Air presses glue out of a plastic cartridge that can't bear the pressure itself. This part is the wall of the vessel round it.
- Datum: the holder's lower support. The cartridge, 49.5 across, stands from z = 22 to 237.
- Below, a base with a shoulder at z = 10, an O-ring at z = 13 on a 54.7 mm land, and an M54 x 1.5 thread from z = 14.5 to 21.
- Above, a screwed cap with an M58 x 1.5 thread from z = 219 to 236. It presses a flat gasket, 56 outside and 44 inside, whose underside lies at z = 239.
- A clamping ring with a 58.3 bore surrounds the holder at z = 117 to 125; the holder drops in from above.
- 6 bar, relief at 7 bar; cap opened at every cartridge change.
- Glue and solvent wipes. 400 a year.

Drawn 6061 tube, 58 outside and 51 inside, needs machining only at its ends. The bore leaves 0.75 mm round the cartridge, so air reaches its whole length and it slides out easily.

The cap's thread is cut into the tube's own outside. Nothing is wider than 58, and the tube passes through the clamping ring. Above the thread, a 56 mm nose meets the gasket on its flat end, 2 mm above the cartridge, so the cap never presses on the plastic.

At the bottom the thread is inside, and below it the bore opens to 54.8 for the O-ring, with a 30° lead-in. The ring passes no thread on its way in. Here the wall is thinnest, 1.6 mm: at 7 bar the stress is 0.7 x 54.8 / (2 x 1.6) = 12 MPa, a small part of what 6061-T6 bears.

Black anodising protects the surface from wipes and wear.

The model, in FreeCAD:

```python
"""Holder tube."""

import math

import FreeCAD as App
import Part
from FreeCAD import Vector

LEAD_IN, RING_LEAD_IN = 0.5, 30  # an O-ring enters its bore over a cone of so many degrees a side
TUBE_D = 58
TUBE_BORE = 51
TUBE_Z = (10, 239)
TUBE_NOSE, TUBE_MOUTH = (56, 3), (54.8, 5)  # diameter and length of the end that meets the gasket, and of the bore for the base's O-ring
PLUG_THREAD = 54
PLUG_TOP = 22


def ring_lead(wide, narrow):
    """The length of an O-ring's lead-in between two diameters."""
    return (wide - narrow) / 2 / math.tan(math.radians(RING_LEAD_IN))


def turned(*profile):
    """A solid of revolution about z, from corners (diameter, z)."""
    points = [Vector(d / 2, 0, z) for d, z in profile]
    face = Part.Face(Part.makePolygon(points + points[:1]))
    return face.revolve(Vector(0, 0, 0), Vector(0, 0, 1), 360)


(low, high), (nose, nose_l), (mouth, mouth_l), core = TUBE_Z, TUBE_NOSE, TUBE_MOUTH, PLUG_THREAD - 1.6

result = turned((mouth + 1, low), (TUBE_D, low), (TUBE_D, high - nose_l - 1), (nose, high - nose_l), (nose, high), (TUBE_BORE + 1, high), (TUBE_BORE, high - LEAD_IN),
                (TUBE_BORE, PLUG_TOP + 4), (core, PLUG_TOP + 4), (core, PLUG_TOP + 1), (PLUG_THREAD, PLUG_TOP + 1), (PLUG_THREAD, low + mouth_l), (mouth, low + mouth_l),
                (mouth, low + ring_lead(mouth + 1, mouth)))
Part.show(result)
```
